In a drone's seed meter, a stainless pinion of module 1.25 with 38 teeth, 20° pressure angle and teeth thinned by 0.1 mm runs at up to 110 rpm, 53.75 mm from the wheel's shaft. The gear wanted here sits on that shaft, which is 7.99 mm across with a flat 3 mm from its axis, between circlips 8.2 mm apart, and passes on 1.7 N m. A cover leaves 64 mm of diameter, some dust gets in, and lubrication can't be relied on; 4,000 a year.

The centre distance sets 48 teeth: 1.25 × (38 + 48) / 2 = 53.75 mm. The tip circle is 62.5 mm, inside the cover.

The load is light: 1.7 N m at 30 mm radius is 57 N, about 15 MPa at a tooth's root. At under 90 rpm a laser-cut profile is accurate enough, and teeth and holes come out in one cut with no hobbing set-up. The bore needs a second step: a laser holds about ±0.1 mm, more than the bore's clearance, so it is cut 0.3 mm small and broached to the drawn size before anodising. I use 7.94 mm 6061-T6 plate, which fills the space between the circlips with 0.3 mm to spare.

Bare aluminium would wear against a dry stainless pinion, so the teeth are hard anodised, 30 µm. They are thinned by 0.1 mm like the pinion's, for 0.2 mm of backlash to take up cutting error and dust; half of the coat's thickness grows outward, which leaves 0.17 mm. The D-shaped bore has 0.07 mm of clearance on the shaft as broached, and 0.04 mm once it is coated too. Four 14 mm holes save weight and leave over 5 mm of rim.

CAD program (build123d, mm):

```python
"""Wheel gear."""

import math
from build123d import *

SIDES = {1: "left", -1: "right"}
CUT = Mode.SUBTRACT
WHEEL_SHAFT_D = 8
SHAFT_FLAT = 3
MODULE = 1.25
GEAR_TEETH = 48
GEAR_W = 7.94
BACKLASH = 0.2
GEAR_BORE = (WHEEL_SHAFT_D + 0.06, SHAFT_FLAT + 0.03)


def outline(points):
    """A face through corners (x, y) or (x, y, radius)."""
    ends, edges = [], []
    for before, here, after in zip([points[-1], *points[:-1]], points, [*points[1:], points[0]]):
        corner = Vector(here[:2])
        if len(here) < 3:
            ends.append((corner, corner))
            continue
        a, b = ((Vector(p[:2]) - corner).normalized() for p in (before, after))
        half = math.acos(a.dot(b)) / 2
        reach = here[2] / math.tan(half)
        ends.append((corner + a * reach, corner + b * reach))
        edges.append(Edge.make_three_point_arc(ends[-1][0], corner + (a + b).normalized() * (here[2] / math.sin(half) - here[2]), ends[-1][1]))
    edges += [Edge.make_line(p[1], q[0]) for p, q in zip(ends, [*ends[1:], ends[0]]) if (p[1] - q[0]).length > 1e-6]
    face = Face(Wire(edges))
    return face if face.normal_at().Z > 0 else -face


def oblong(w, h, r=0, at=(0, 0)):
    """The corners of a rectangle."""
    return [(at[0] + i * w / 2, at[1] + j * h / 2, r)[: 3 if r else 2] for i, j in ((-1, -1), (1, -1), (1, 1), (-1, 1))]


def prism(plan, z0, z1, taper=0, mode=Mode.ADD, on=Plane.XY):
    """Extrudes corners or a face from z0 to z1, narrowing by taper degrees."""
    face = plan if isinstance(plan, Face) else outline(plan)
    solid = Solid.extrude(face.moved(Pos(0, 0, z0)), (0, 0, z1 - z0))
    if taper:
        walls = [f for f in solid.faces() if abs(f.normal_at().Z) < 0.5]
        solid = solid.draft(walls, Plane.XY.offset(z0), taper if z1 > z0 else -taper)
    add(solid.moved(on.location), mode=mode)


def rod(d, z0, z1, taper=0, at=((0, 0),), mode=Mode.ADD, on=Plane.XY):
    """Round bosses of diameter d at z0, narrowing by taper degrees toward z1."""
    high = abs(z1 - z0)
    seats = [Plane((x, y, z0), x_dir=(0.8, 0.6, 0), z_dir=(0, 0, z1 - z0)) for x, y in at]
    tip = d / 2 - high * math.tan(math.radians(taper))
    add([(Solid.make_cone(d / 2, tip, high, s) if taper else Solid.make_cylinder(d / 2, high, s)).moved(on.location) for s in seats], mode=mode)


def bore(d, z0, z1, taper=0, at=((0, 0),), on=Plane.XY):
    rod(d, z0, z1, taper, at, CUT, on)


def d_section(d, flat):
    with BuildSketch() as section:
        Circle(d / 2)
        add(outline(oblong(d, d, at=(flat + d / 2, 0))), mode=CUT)
    return section.face()


def gear_holes(teeth):
    r = round(MODULE * teeth / 4) + 1
    return 2 * r - 18, [(r, 0), (0, r), (-r, 0), (0, -r)]


teeth = GEAR_TEETH

pitch, (hole, places) = MODULE * teeth / 2, gear_holes(teeth)
base, root, tip = pitch * math.cos(math.radians(20)), pitch - 1.25 * MODULE, pitch + MODULE

def flank(k, side, r):
    roll = math.acos(min(base / r, 1))
    angle = 2 * math.pi * k / teeth + side * ((math.pi * MODULE - BACKLASH) / 4 / pitch + math.tan(math.radians(20)) - math.radians(20) - math.tan(roll) + roll)
    return Vector(r * math.cos(angle), r * math.sin(angle))

edges = []
for k in range(teeth):
    edges += [Edge.make_three_point_arc(*[flank(k, side, r) for r in (root, pitch, tip)]) for side in SIDES]
    edges += [Edge.make_line(flank(k, -1, tip), flank(k, 1, tip)), Edge.make_line(flank(k, 1, root), flank(k + 1, -1, root))]
with BuildPart() as gear:
    prism(Face(Wire(edges)), 0, GEAR_W)
    bore(hole, 0, GEAR_W, at=places)
    prism(d_section(*GEAR_BORE), 0, GEAR_W, mode=CUT)

result = gear.part
```
